- The stiff inner part of a feeler that crop stalks push aside; it must swing home in about 0.3 s.
- Datum: hinge axis (x = 0, outward) and mid-height (z = 0). The part's mid-plane contains the axis.
- Two holders clamp its rear face at z = 13 to 39 and −13 to −39, with M3 threads at x = 15, z = ±21.75 and ±30.25. Their flat seats start at x = 9.9.
- Between the holders sit springs 11 mm across. Their legs cross from one face to the other inside x = 15.
- End plates at z = ±41. Stop dowels reach in to z = ±36 and meet the front face 13.2 mm from the axis.
- A spring strip, 19 mm wide, is held on the rear at z = −10 by two M3 studs at x = 125 and 143. A bonded band covers the outer 44 mm of the front.
- Load: 30 N at x = 150 against either stop.
- Wet, abrasive leaves. Six a year.

Low inertia and the 30 N push pull in opposite directions, so the alloy decides. The weak section is at x = 15, where the spring notch and four screw holes leave 38.4 mm of width. At 1.5 mm thick it has 14.4 mm³, and 30 N at 135 mm gives 281 MPa. 7075-T6 bears that; 5052-H32, which yields near 193, would stay bent. Steel of this thickness would weigh almost three times the 45 g.

The blank is laser-cut, tumbled and anodised against the wet. It runs from x = 10 to 150 and is 78 mm high, which leaves 2 mm to each end plate but still overlaps the stop dowels by 3 mm.

A notch 26 mm high and 5 mm deep lets the spring legs cross. The screw holes are 3.4 mm. The two stud holes are 3 mm, for flush studs, so that the wear band lies flat over them.

The model, in CadQuery:

```python
"""Paddle."""

import cadquery as cq

CLEAR = {2.5: 2.9, 3: 3.4, 4: 4.5, 5: 5.5}  # clearance holes
PADDLE_H, PADDLE_T, PADDLE_ROOT, PADDLE_END, NOTCH_X, NOTCH_H = 78, 1.5, 10, 150, 15, 26
PADDLE_SCREWS = [(15, s * z) for s in (-1, 1) for z in (21.75, 30.25)]
TIP_ROOT = 118
TIP_DROP = 10
TIP_CLAMP_X = (TIP_ROOT + PADDLE_END) / 2
TIP_STUDS = [TIP_CLAMP_X + x for x in (-9, 9)]

top, notch = PADDLE_H / 2, NOTCH_H / 2
edge = [(PADDLE_END, top), (PADDLE_ROOT, top), (PADDLE_ROOT, notch), (NOTCH_X, notch)]
paddle = (
    cq.Workplane("XZ")
    .polyline(edge + [(x, -z) for x, z in reversed(edge)])
    .close()
    .extrude(PADDLE_T / 2, both=True)
    .edges("|Y")
    .fillet(1)
    .faces("<Y")
    .workplane(origin=(0, 0, 0))
    .pushPoints(PADDLE_SCREWS)
    .hole(CLEAR[3])
    .pushPoints([(x, -TIP_DROP) for x in TIP_STUDS])
    .hole(3)  # for hardened flush studs, which the wear band covers
)

result = paddle
```
